- Joins a drone's landing leg to its skid. Origin where the two axes cross at right angles; z runs up the leg, y along the skid, in mm.
- Skid: 18 mm carbon tube, 412 long, held at its middle. Clamp collars on it stand at both ends of this part.
- Leg: 22 mm carbon tube, its foot at z 11, with a 3.2 mm cross hole along y at z 27 for an M3 x 30 screw and nut.
- A bought M4 thumb lever, 14 long, tightens the joint on the leg. It screws into a bought brass heat-set insert, M4 x 6 with a flange, which sits in a 5 mm hole in the far ear.
- Landing: 170 N straight up from the ground, at worst under one end of the skid. The leg leans 23°, so 156 N goes along it and 66 N across it.
- Grass, mud and stones; -20 to 45 °C.
- Needed: 600 a year.

Most of the landing load simply pushes the leg down onto the skid. The leg's foot rests on a floor 2 mm thick with the skid tube right behind it. In a level landing, the 66 N across the leg bends the joint with 3 N m at most.

The skid's barrel is 60 mm long and 25 mm across, a 3.5 mm wall. From it the body narrows upward in a smooth flare to the leg's socket, so the corner between the tubes is filled. A landing on the skid's end pries there with 170 x 0.206 = 35 N m, which a drop test must prove.

The upper 22 mm of the socket is slit, with two ears for the thumb lever. The clamp takes out the play, and the cross screw keeps the leg from pulling out or turning. In a landing on the skid's end, the 66 N across the leg twist the joint about it with 66 x 0.206 = 14 N m. Were the screw alone to hold that, it would press on each wall of the leg's tube with about 650 N, so the drop test must prove this too. 

PA6-GF30 takes knocks and wet. It is moulded with three slides for the bores; the screw holes are drilled afterwards.

The model, in CadQuery:

```python
"""Skid tee."""

import math
import cadquery as cq

CORE_DRAFT = 0.6
CLEAR_M4 = 4.5
LEG_D = 22
LEG_FOOT = 11
SKID_D = 18
TEE_D, TEE_L, TEE_H, TEE_SCREW, TEE_BOSS = 25, 60, 46, 27, 13.5
EAR_X, EAR_R, EAR_W, EAR_BACK, SLIT_W, SLIT_L = 18, 5, 14, 6, 2, 22


def tan(angle):
    return math.tan(math.radians(angle))


def clamp_ears(z):
    """The two ears of a slit collar, still joined; the clamp screw lies along y at height z, and a gusset runs back from the mouth."""
    gusset = [(x, z - h) for x, h in ((9, -EAR_R - 0.6), (EAR_X + 0.3, 0.01 - EAR_R), (EAR_X + 1.8, EAR_R - 0.35), (9, EAR_R + 3.8))]
    drafted = [(x, side * (EAR_W / 2 - x * tan(CORE_DRAFT))) for x, side in ((-12, -1), (9, -1), (9, 1), (-12, 1))]
    return (
        cq.Workplane("XZ")
        .moveTo(EAR_X, z)
        .circle(EAR_R)
        .extrude(EAR_W, both=True)
        .union(cq.Workplane("XZ").polyline(gusset).close().extrude(EAR_W, both=True))
        .intersect(cq.Workplane("XY", origin=(EAR_X, 0, z)).polyline(drafted).close().extrude(15, both=True))
    )


def clamp_slit(mouth, end):
    return (
        cq.Workplane("XY", origin=(0, 0, end))
        .polyline([(5, -SLIT_W / 2 + 0.1), (30, -SLIT_W / 2 - 0.2), (30, SLIT_W / 2 + 0.2), (5, SLIT_W / 2 - 0.1)])
        .close()
        .extrude(mouth - end)
    )


def clamp_holes(z):
    """Clearance through the lever's ear, and the insert's seat in the other."""
    ear = cq.Workplane("XZ", origin=(EAR_X, 0, z))
    clearance = ear.circle(CLEAR_M4 / 2).extrude(EAR_W / 2 + 0.5, combine=False)
    seat = ear.circle(5 / 2).extrude(-(EAR_W / 2 + 0.5), combine=False)
    return clearance, seat


TEE_EAR = TEE_H - EAR_BACK
TEE_ROWS = [(2, 11, 27), (9, 12.2, 21), (13, 12.9, 16.4), (18, 13.25, 14.2), (26, 13.25, 13.3), (36, 13.25, 13.25), (TEE_H, 13.25, 13.25)]  # height, half thickness, half length


def skid_tee_moulding():
    rows = [
        cq.Wire.makeEllipse(y, x, cq.Vector(0, 0, z), cq.Vector(0, 0, 1), cq.Vector(0, 1, 0))
        for z, x, y in TEE_ROWS
    ]
    socket = (
        cq.Workplane("XZ")
        .polyline([(0, LEG_FOOT), (LEG_D / 2 + 0.05, LEG_FOOT), (LEG_D / 2 + 0.05, TEE_H - 0.5), (LEG_D / 2 + 1.5, TEE_H + 1), (0, TEE_H + 1)])
        .close()
        .revolve(360, (0, 0), (0, 1))
    )
    return (
        cq.Workplane(obj=cq.Solid.makeLoft(rows))
        .union(cq.Workplane("XZ").circle(TEE_D / 2).extrude(TEE_L / 2, both=True))
        .union(cq.Workplane("XZ").center(0, TEE_SCREW).circle(7.5 / 2).extrude(TEE_BOSS, both=True))
        .union(clamp_ears(TEE_EAR))
        .cut(cq.Workplane("XZ").circle((SKID_D + 0.1) / 2).extrude(TEE_L, both=True))
        .cut(socket)
        .cut(clamp_slit(TEE_H + 1, TEE_H - SLIT_L))
    )


tee = skid_tee_moulding()
for hole in clamp_holes(TEE_EAR):
    tee = tee.cut(hole)
tee = tee.cut(cq.Workplane("XZ").center(0, TEE_SCREW).circle(3.2 / 2).extrude(TEE_BOSS + 0.5, both=True))

result = tee
```
